Eight small air pistons push a floating steel ring forward; design one of them. Distances run backwards from the housing's floor.

The cylinder is 10 mm in bore, from 8 to 26. Ahead of it a bronze bush with a 5 mm bore fills 0.1 to 8. The bush is a slip fit, held only by the end of the guide sleeve in front of it; limit ring and front cover hold the sleeve, and both must come off before the floating ring can. The hardened ring's rear face waits 12 mm in front of the floor. It can be pushed 10 mm back and tilt 4° in any direction while the piston stays in touch with it. With the ring removed, the piston must not fly out.

The seal is a bought lip seal for 10 mm bore, 6 mm groove diameter and 2.5 mm width. Air is up to 5 bar, so 39 N a piston. Friction matters, because it blurs the contact force. Lubrication is light grease. Yearly quantity: 1,600.

The tip rubs on a hard, tilting face, so the piston is of 420 stainless steel, hardened, with rod and head ground. Stress in the rod is no issue: 39 N on 4.96 mm is 2 MPa. The highest stress is where the dome meets the flat ring, about 1,000 MPa; hardened to 50 HRC, the tip begins to yield only near 2,000 MPa.

The tip is a dome of 10 mm radius. At 4° the contact moves only 0.7 mm off the axis and stays well inside the dome, so no edge digs in and the side load on the bush is small.

Overall length is 27 mm. At home the head begins 0.5 mm behind the bush, which holds the piston captive only while the front cover is on; fully back, 1 mm remains to the cylinder's end. The head is 6.5 mm long and 9.92 in diameter, with a 3 mm groove that gives the lip seal room.

With the ring removed and the air on, the piston can fly out: cover and limit ring are then off, and nothing holds bush and guide sleeve against 39 N a piston. So the air must be shut off and its hose pulled from the fitting before the cover's screws are loosened, which also vents the cylinders and keeps the air from reaching them if someone turns it back on. The front cover's designer is asked to laser-mark this warning on the cover's front face, in letters 3 mm high, one phrase in each of three neighbouring gaps between the screws: "SHUT OFF AIR", "PULL HOSE", "BEFORE OPENING". Without air nothing drives the piston out.

All of it is turned in one chucking, with 0.2 mm left on the diameters of rod and head, and a stub behind the head. After hardening, which can bend the piston, it is held by the stub while rod and head are ground in one setting, which keeps them concentric; the stub is then cut off. The groove stays as turned, and the seal's lip takes up its small runout.

The part in CadQuery (millimetres):

```python
"""Piston. Z runs backwards from its tip, which at home stands 12 mm in front of the housing's floor."""

import math
import cadquery as cq

EDGE, LEAD = 0.3, 0.5  # broken edge, lead-in chamfer
SLIP = 0.04
CYLINDER_D = 10
ROD_D, ROD_L, HEAD_L, TIP_R = 5, 20.5, 6.5, 10
PISTON_L = ROD_L + HEAD_L
TIP_H = TIP_R - math.sqrt(TIP_R**2 - (ROD_D - SLIP)**2 / 4)
CUP_ID = 6
CUP_L = 2.5
PISTON_GROOVE = (CUP_ID, ROD_L + 2, CUP_L + 0.5)

rod_r = (ROD_D - SLIP) / 2
head_r = CYLINDER_D / 2 - SLIP

piston = (
    cq.Workplane("XZ")
    .moveTo(0, 0)
    .threePointArc((rod_r / 2, TIP_R - math.sqrt(TIP_R**2 - rod_r**2 / 4)), (rod_r, TIP_H))
    .lineTo(rod_r, ROD_L - LEAD)
    .lineTo(rod_r + LEAD, ROD_L)
    .lineTo(head_r - EDGE, ROD_L)
    .lineTo(head_r, ROD_L + EDGE)
    .lineTo(head_r, PISTON_L - LEAD)
    .lineTo(head_r - LEAD, PISTON_L)
    .lineTo(0, PISTON_L)
    .close()
    .revolve(360, (0, 0, 0), (0, 1, 0))
)

bottom, z, width = PISTON_GROOVE
groove = (
    cq.Workplane("XY", origin=(0, 0, z))
    .circle(CYLINDER_D / 2)
    .circle(bottom / 2)
    .extrude(width)
)

result = piston.cut(groove)
```
